This container holds 50 L of spray liquid on a drone, with air space above, and lifts out for washing. Positions are (forward, left, up) in mm, from the point midway between its front seats. It rests on three feet, at (0, ±199, 0) and (−378, 0, −85), which carry 1,100 N together in a pull-up.

A screw lid needs a 160 mm neck of 7 mm pitch at (−240, 0, 130), tilted back 15°; a 150 mm strainer hangs in it. The pumps draw through a 30 mm hole at (−3, 0, −323), facing forward and down at 45°, and hang from 12 mm holes at (27, ±118, −294). Forward-facing 12 mm holes at (10, ±40, −91) and (10, ±40, −175) hold two units. A float needs 22 mm at (−50, 70, −343), facing down.

A battery stands 63 mm ahead. Between the side beams 340 mm of width is free, above them 500 mm; their tops pass 75 mm below the front seats and fall 17° to the rear. Output: 20,000 a year.

A closed 50 L vessel with one large neck suits blow moulding. HDPE resists the chemicals, shows the level through its wall, and welds, so feet and threaded bosses can be added afterwards.

The upper part is 450 mm wide and steps down behind the front seats, to the rear one. Below it a 310 mm sump hangs between the beams and keeps the liquid low. Its front lower edge is cut at 45°, which gives the pumps a flat face close to the bottom. About 8 mm of liquid lies below the edge of the port.

Walls are 3 mm. Inside corners have 4 mm radii and outside ones 9 mm, so that the wall doesn't thin too far as it stretches. The upper part's top, front and back slope 1° from the centre plane, where the mould parts. The underside of the upper part, its step and the sump's front, bottom and back slope 1° too, which is 2.7 mm over the sump's half width; without it they could drag in the mould. Flat seats stay in place round the holes and under the feet, 0.2 mm proud at the centre plane. Each runs in to that plane at its own level, or to the sump's side under the front feet, as one that stood alone would be an undercut of up to 2.1 mm. The seats are narrow strips without slope, at most 2.5 mm high, which is too low for the radii above. Shallow recesses break up the large flat sides.

The neck is 26 mm high, with two turns of a 3.2 mm thread. Its 154.2 mm bore clears the strainer. Marks on the left side show 25 to 55 L. All holes are drilled in one jig.

The part in FreeCAD (millimetres):

```python
"""Tank. x points forward, y left and z up; the point midway between the front seats is at (45, 0, 665)."""

import FreeCAD as App
import Part
from FreeCAD import Vector
from math import copysign, cos, degrees, radians, sin, tan

DRAFT = 1
TANK_WALL, TANK_R, TANK_Y, SUMP_Y, TANK_SEAT_Z, TANK_BELLY_Z = 3, (4, 9), 225, 155, 665, 580
NECK_AT, NECK_TILT, NECK_D, NECK_H, NECK_PITCH = (-195, 0, 795), 15, 160, 26, 7
NECK_FOOT = 6  # height of the part of the neck that is rounded into the top, below the thread
SUMP_CORNER, PUMP_OFF, PUMP_UP, PORT_D = (22, 322), 48, 28, 30
LUG_Y = 118
LUG_SCREW = 42
SEAT_RISE = 0.2  # of the flat seats above the sloped walls, where the slope begins
WAIST_X, METER_Z, MODULE_Z, UNIT_SCREW_Y, FLOAT_AT, FLOAT_HOLE, TANK_BOSS_D = 55, 508, 574, 40, (-5, 70), 22, 12
X, Y, Z = Vector(1, 0, 0), Vector(0, 1, 0), Vector(0, 0, 1)


def pos(x, y, z=0):
    return App.Placement(Vector(x, y, z), App.Rotation())


def turn(axis, angle):
    return App.Placement(Vector(0, 0, 0), App.Rotation(axis, angle))


FLIP = turn(X, 180)
ALONG_X = turn(Y, 90)
SIDE = turn(X, 90)
NECK = pos(*NECK_AT) * turn(Y, -NECK_TILT)
PUMPS = pos(SUMP_CORNER[0], 0, SUMP_CORNER[1]) * turn(Y, 45) * pos(PUMP_OFF, 0, PUMP_UP)


def placed(frame, shape):
    return shape.transformed(frame.toMatrix())


def rect(x0, x1, y0, y1):
    return [(x0, y0), (x1, y0), (x1, y1), (x0, y1)]


def centred(length, width):
    return rect(-length / 2, length / 2, -width / 2, width / 2)


def sketch(points, z=0, inset=0):
    """A closed outline of corners (x, y), moved inward by inset."""
    spots = [Vector(x, y, z) for x, y in points]
    sense = copysign(1, sum(a.cross(b).z for a, b in zip(spots, spots[1:] + spots[:1])))
    moved = []
    for k, p in enumerate(spots):
        a, b = (p - spots[k - 1]).normalize(), (spots[(k + 1) % len(spots)] - p).normalize()
        moved.append(p + Z.cross(a + b) * (sense * inset / (1 + a.dot(b))))
    return Part.makePolygon(moved + moved[:1])


def pad(points, z0, z1, draft=DRAFT, inset=0):
    """An outline at z0, extruded to z1 and narrowing on the way by its draft."""
    return Part.makeLoft([sketch(points, z0, inset), sketch(points, z1, inset + abs(z1 - z0) * tan(radians(draft)))], True, True)


def faceted(facets, wall=0):
    """A block trimmed by facets (point, outward normal); wall moves them all inward."""
    solid = Part.makeBox(2400, 2400, 2400, Vector(-1200, -1200, -1200))
    for point, direction in facets:
        normal = Vector(*direction).normalize()
        solid = solid.cut(Part.makeCylinder(4000, 4000, Vector(*point) - normal * wall, normal))
    return solid


def on_planes(solid):
    """A straight-edged loft, rebuilt with true planes for its free-form faces, so that radii meet exactly at its corners."""
    faces = []
    for face in solid.Faces:
        corners = [vertex.Point for vertex in face.OuterWire.OrderedVertexes]
        faces.append(Part.Face(Part.makePolygon(corners + corners[:1])))
    return Part.Solid(Part.Shell(faces))


def middle_of(edge):
    return edge.valueAt((edge.FirstParameter + edge.LastParameter) / 2)


def creases(solid, hollow):
    """The sharp inside or outside edges of a left half."""
    found = []
    for edge in solid.Edges:
        if edge.Length < 1e-6:
            continue
        middle = middle_of(edge)
        pair = solid.ancestorsOfType(edge, Part.Face)
        if len(pair) == 2 and middle.y > 0.1:
            a, b = (face.normalAt(*face.Surface.parameter(middle)) for face in pair)
            if degrees(a.getAngle(b)) > 3 and solid.isInside(middle + (a - b).normalize() * 0.5, 1e-6, True) == hollow:
                found.append(edge)
    return found


def flat_seats(wall):
    """Level strips for the holes and the feet; they run right across the tank, so that none is an undercut."""
    strips = [(pos(0, -p.Base.y, 0) * p, centred(2 * r, 2 * (abs(p.Base.y) + r))) for p, r in (
        (LUG_INSERTS[0], 11.5), (UNIT_INSERTS[0], 11.5), (UNIT_INSERTS[2], 11.5), (FLOAT, 16), (PORT, 19.5))]
    strips += [(pos(0, 0, TANK_BELLY_Z) * FLIP, rect(-389, -254.9, -30, 30)),
               (pos(0, 0, TANK_SEAT_Z) * FLIP, [(23, -215), (51, -215), (67, -199), (67, 199), (51, 215), (23, 215)])]
    return [placed(frame, pad(outline, -wall, -wall - 6, draft=-20, inset=wall * tan(radians(35)))) for frame, outline in strips]


def tank_body(wall):
    """The outside, or the room a wall within it, with the foot of the neck."""
    slope = tan(radians(DRAFT))
    lean = sin(radians(DRAFT)) / (1 + 2 * sin(radians(DRAFT))) ** 0.5  # of the sump's front and back under the upper part, so that the inside radii meet at its corners
    upper = faceted([((0, TANK_Y, 0), (0, 1, 0)), ((102, 0, 0), (1, slope, 0)), ((0, 0, 826), (0, slope, 1)), ((0, 0, TANK_BELLY_Z + SEAT_RISE), (0, slope, -1)),
                     (NECK_AT, (-sin(radians(NECK_TILT)), slope, cos(radians(NECK_TILT)))), ((-382, 0, 712), (-0.62, slope, 0.78)), ((-382, 0, 712), (-1, slope, 0.14)),
                     ((102, 0, 782), (0.7, slope, 0.7)), ((55, TANK_Y, 0), (0.7, 0.7, 0)), ((-320, TANK_Y, 712), (-0.8, 0.6, 0.11)),
                     ((0, TANK_Y, 790), (0, 0.62, 0.78)), ((-195, TANK_Y, 758), (-0.23, 0.56, 0.8))], wall)
    notch = placed(SIDE, on_planes(pad([(-70, 570), (-15, 622), (-12, TANK_SEAT_Z), (150, TANK_SEAT_Z), (150, 570)], 9, -300, draft=-DRAFT,
                                       inset=(SUMP_Y + 9) * slope - SEAT_RISE - wall)))  # slopes from the sump's side
    sump = placed(SIDE, on_planes(pad([(84 + 72 * lean, 700), (84, 628), (WAIST_X, 608), (WAIST_X, 472), (84, 452), (84, 384), SUMP_CORNER, (-135, SUMP_CORNER[1]), (-182, 352), (-208, 440), (-248, 500), (-248 - 200 * lean, 700)],
                                      9, wall - SUMP_Y, inset=wall + SEAT_RISE - 9 * slope)))  # slopes from the centre plane
    grips = [placed(SIDE, pad(outline, wall + depth - y, -y - 5, draft=-45, inset=-wall * tan(radians(22.5)))) for outline, y, depth in (
        ([(-62, 745), (-215, 722), (-235, 632), (-62, 668)], TANK_Y, 12), ([(10, 470), (-130, 470), (-120, 400), (10, 385)], SUMP_Y, 9))]
    nick = faceted([((-42, SUMP_Y, 345), (flank, -0.45, 1)) for flank in (-0.8, 0.8)], -wall)
    foot = placed(NECK * turn(Z, -90), Part.makeCylinder(NECK_D / 2 - wall, NECK_FOOT + 10, Vector(0, 0, -10)))
    body = upper.cut(notch).fuse(sump).removeSplitter().fuse(foot)
    for tool in [*grips, nick]:
        body = body.cut(tool)
    half = body.common(Part.makeBox(2400, 1200, 2400, Vector(-1200, 0, -1200)))
    half = half.makeFillet(TANK_R[0] + wall, creases(half, True))
    to_neck = NECK.inverse()
    outer = [edge for edge in creases(half, False) if to_neck.multVec(middle_of(edge)).z < NECK_FOOT - 1]  # all but the rim of the foot
    half = half.makeFillet(TANK_R[1] - wall, outer)
    body = half.fuse(half.mirror(Vector(0, 0, 0), Y))
    for seat in flat_seats(wall):
        body = body.fuse(seat)
    return body


THREAD_Z, THREAD_H, NECK_BORE = 8, 3.2, 154.2
LEVEL_TICKS = [(-161, 607), (-69, 635), (2, 712), (2, 737), (2, 765)]  # 25, 30, 45, 50 and 55 L


def necked_body(wall, neck):
    tube = Part.makeCylinder(NECK_D / 2 - wall, neck - NECK_FOOT, Vector(0, 0, NECK_FOOT))
    return tank_body(wall).fuse(placed(NECK * turn(Z, 180), tube))


def tank_outside():
    """The neck carries two turns of a buttress thread"""
    r = NECK_D / 2
    section = placed(pos(r, 0, 0) * SIDE, sketch([(-1, -0.2), (THREAD_H, 0.3), (THREAD_H, 1.5), (-1, 3.9)]))
    helix = Part.Wire(Part.makeHelix(NECK_PITCH, NECK_PITCH, r).Edges)
    thread = helix.makePipeShell([section], True, True)
    body = necked_body(0, NECK_H).fuse([placed(NECK * pos(0, 0, THREAD_Z + k * NECK_PITCH), thread) for k in (0, 1)])
    for p in LEVEL_TICKS:
        body = body.cut(placed(SIDE * pos(*p), pad(centred(8, 2), -TANK_Y, 0.3 - TANK_Y, draft=30)))
    return body


LUG_INSERTS = [PUMPS * pos(-PUMP_OFF, s * LUG_Y, LUG_SCREW) * ALONG_X for s in (1, -1)]
UNIT_INSERTS = [pos(WAIST_X, s * UNIT_SCREW_Y, z) * ALONG_X for z in (METER_Z - 18, MODULE_Z) for s in (1, -1)]
FLOAT = pos(*FLOAT_AT, SUMP_CORNER[1]) * FLIP
PORT = PUMPS * pos(-PUMP_OFF, 0, 0) * ALONG_X
TANK_HOLES = [placed(p, Part.makeCylinder(d / 2, 6, Vector(0, 0, -5)))
              for p, d in [*((p, TANK_BOSS_D) for p in LUG_INSERTS + UNIT_INSERTS), (FLOAT, FLOAT_HOLE), (PORT, PORT_D)]]

part = tank_outside().cut(necked_body(TANK_WALL, NECK_H + 1))
part = part.cut(placed(NECK, Part.makeCylinder(NECK_BORE / 2, NECK_H - THREAD_Z + 1, Vector(0, 0, THREAD_Z - 1))))
for hole in TANK_HOLES:
    part = part.cut(hole)

result = part
Part.show(result)
```
